Small retainers are needed at a robot's elbows, in two kinds of place, and one part should serve both. Each is held by a central M5 screw with a countersunk head of 11.2 mm, which must not stand proud.

In the first place it holds a 20 x 32 x 7 mm sealed ball bearing on its journal. The journal ends 0.1 mm below the bearing's face. The inner ring is 23.8 mm across; nothing may touch the seal outside it.

In the second it holds a crank on a 13 mm shaft with flats. The shaft ends 0.2 mm below the crank's boss, which is 24 mm across.

Datum for both is the clamped face. The retainer sees the screw's clamp and small side loads, no torque. It is in plain view and gets touched. Eight per robot make 160 a year.

Both places want a round disc that presses on a ring around a hole, so one turned part does it. I choose 303 stainless: it turns freely, and bare metal in view needs no coating that the screw would scratch.

The bearing sets the diameter. At 23 mm the disc covers almost all of the inner ring and stays 0.4 mm inside its edge, off the seal. The same size lies inside the 24 mm boss and bridges the 13 mm shaft.

The screw's head sets the thickness. A 90° countersink from 11.2 mm down to the 5.5 mm hole is 2.85 mm deep. At 3.5 mm, 0.65 mm of straight hole is left under the cone, so there is no knife edge.

The clamped face is plain and flat. The outer rim has a 1 mm chamfer for the hand.

CAD program (OpenSCAD, mm):

```openscad
// End washer.

$fn = 96;

bore_r = 2.75;
rim_r = 11.5;
thickness = 3.5;
seat_r = 5.6;      // countersink at the top face
seat_z = 0.65;     // where the countersink meets the bore
rim_chamfer = 1;

// profile of (radius, z)
rotate_extrude()
    polygon([
        [bore_r, 0],
        [rim_r, 0],
        [rim_r, thickness - rim_chamfer],
        [rim_r - rim_chamfer, thickness],
        [seat_r, thickness],
        [bore_r, seat_z]
    ]);
```
